This lens closes the right headlamp window in the front of a robot's snow head. The window is cut through a flat plastic wall, 3 mm thick, that leans back 1°.

Measured from the window's lower inboard corner, outboard and up, its corners are (0, 0), (116, 0), (83, 25) and (0, 25), with radii of 4, 2, 5 and 4 mm. A self-adhesive LED module, 50 × 10 × 3 mm and 1 W, sits behind the lens with its middle at (43, 12) and needs a flat seat there.

The light should look even from outside, with no single bright points. Thrown ice and gravel strike the lens, and it must keep out water jets down to −20 °C. Build 3,000 a year.

Ice and gravel at −20 °C rule out a brittle plastic, so the lens is polycarbonate, in an opal grade that spreads the light of the LEDs.

It is a plate 3 mm thick, as thick as the wall, and so lies flush outside and in. Outside there is no ledge for ice to catch on. Inside, the flat back can take the LED module directly, or the rim of a tray.

Directly on the lens, the module does not give an even light. It covers only 50 mm of a window 116 mm long, and 3 mm of opal plastic spreads light sideways by just a few millimetres, so the LEDs show as bright points and the outboard 48 mm stay dim. The cure lies behind the lens, and is asked of the LEDs' designer: in place of the module, LEDs of 1 W together, spread over the whole window at most 15 mm apart each way, and 15 mm behind the lens in a white tray. At that distance the light of neighbouring LEDs overlaps before it reaches the lens. The tray's rim sits on the flat back, inside the lens's outline, so that both go into the window together from the front. The tray may be 19 mm deep, which clears a lead that runs behind it, and its own lead enters at the inboard end. With the module alone, the need for an even light is missed.

The outline follows the window 0.1 mm inside it, which is the glue line that holds and seals the lens. Along the bottom the gap is 0.6 mm. The mould's gate is on that edge, and its scar may stand out by 0.5 mm without lifting the lens from its place. Glue fills the rest of that gap.

The part in CadQuery (millimetres):

```python
"""Right brow lens, drawn in its place on the robot: x is outboard, y forward, z up.

The window's lower inboard corner is at x = 122, z = 343; the wall's outer face is near y = 475.
"""

import math
import cadquery as cq

WALL = 3  # moulded shells
BOND = 0.1  # glue line
SCAR = 0.5  # room for a gate's scar at the edge of a lens
BROW_Y = 475
BROW_LAMP = [(122, 343, 4), (238, 343, 2), (205, 368, 5), (122, 368, 4)]
NOSE_Z = 357
BROW_DRAFT = 1


def skin_y(z, depth=0):
    """Where the brow's sloping front lies at height z, at a depth under its skin."""
    slope = math.radians(BROW_DRAFT)
    return BROW_Y - (z - NOSE_Z) * math.tan(slope) - depth / math.cos(slope)


# The window's outline, less the glue line
lens = (
    cq.Workplane("XZ", origin=(0, BROW_Y + 20, 0))
    .polyline([(x, z) for x, z, r in BROW_LAMP])
    .close()
    .offset2D(-BOND)
    .extrude(24)
)
for x, z, r in BROW_LAMP:
    corner = cq.selectors.NearestToPointSelector((x, BROW_Y + 8, z))
    lens = lens.edges("|Y").edges(corner).fillet(r - BOND)

# The brow's wall, from the lens's trimmed lower edge to above the window
bottom = BROW_LAMP[0][1] + BOND + SCAR
top = BROW_LAMP[2][1] + 5
wall = (
    cq.Workplane("YZ")
    .polyline([
        (skin_y(bottom, WALL), bottom),
        (skin_y(bottom), bottom),
        (skin_y(top), top),
        (skin_y(top, WALL), top),
    ])
    .close()
    .extrude(250)
)

result = lens.intersect(wall)
```
